A survey drone's battery hoods swing on horizontal shoulder screws, one at each side. This part holds one such screw above the frame's deck.

Datum: the screw's axis, where its shoulder ends.
- The brass screw has a shoulder 6 mm across and 20 mm long, then an M5 thread 7.5 mm long. The shoulder must seat squarely on the part.
- The deck is a 1.5 mm aluminium plate, its top 14 mm below the axis. It can be reached from below and has a 3.4 mm hole 6 mm inboard of the datum.
- Each hood weighs under 0.5 kg, hangs on two screws and is swung by hand.
- Outdoor use, with vibration from the rotors.
- 800 a year.

The job is to hold one thread square, 14 mm above a plate. A 12 mm square bar of 6061 does it with little work: saw a 19 mm length and drill it twice. The bar's own flat side is the seat for the screw's shoulder.

The M5 thread runs right through, so the screw's 7.5 mm cannot bottom before the shoulder seats. An M3 thread, 7.5 mm deep, enters the foot on the centreline, 6 mm from the seat, to meet the deck's hole. Its drilling ends 8.5 mm up, which leaves 3 mm of metal under the M5 hole. The bar stands 5 mm above the axis, so 2.5 mm remains over the thread.

The square foot, 12 x 12 mm, stands on the deck and steadies the post on a single screw.

CAD program (CadQuery, mm):

```python
"""End post."""

import math
import cadquery as cq

PLATE = 1.5
BELLY_Z = 226
BOX_HEIGHT = 27
FLOOR_Z = BELLY_Z + PLATE
CEILING_Z = FLOOR_Z + BOX_HEIGHT
DECK_Z = CEILING_Z + PLATE
PITCH = {3: 0.5, 4: 0.7, 5: 0.8, 6: 1, 8: 1.25, 10: 1}  # the M10 is fine
COVER_SCREW_Z = 270
POST_SIDE = 12
POST_TOP = 5
POST_TAP = 7.5


def drilled_depth(size, depth):
    return depth + 2 * PITCH[size]


def blind_thread(size, depth):
    """The room of a blind tapped hole that runs down from z = 0."""
    drilled = cq.Workplane("XY").circle((size - PITCH[size]) / 2).extrude(-drilled_depth(size, depth))
    return cq.Workplane("XY").circle(size / 2).extrude(-depth).union(drilled)


def post_foot(lean):
    """The middle of a cover post's mitred foot, with z pointing down through the deck."""
    a = math.radians(lean)
    z = (DECK_Z - COVER_SCREW_Z + POST_SIDE / 2 * math.sin(a)) / math.cos(a)
    return cq.Location((-POST_SIDE / 2, 0, z), (0, 180 + lean, 0))


lean = 0

foot = post_foot(lean)
thread = blind_thread(3, POST_TAP)
below_foot = cq.Workplane("XY").box(40, 40, 20, centered=(True, True, False))
post = (
    cq.Workplane("XY", origin=(-POST_SIDE / 2, 0, POST_TOP))
    .rect(POST_SIDE, POST_SIDE)
    .extrude(-30)
    .cut(cq.Workplane("YZ").circle(2.5).extrude(1.5 * POST_SIDE, both=True))
    .cut(cq.Workplane(obj=below_foot.val().moved(foot)))
    .cut(cq.Workplane(obj=thread.val().moved(foot)))
)

result = post
```
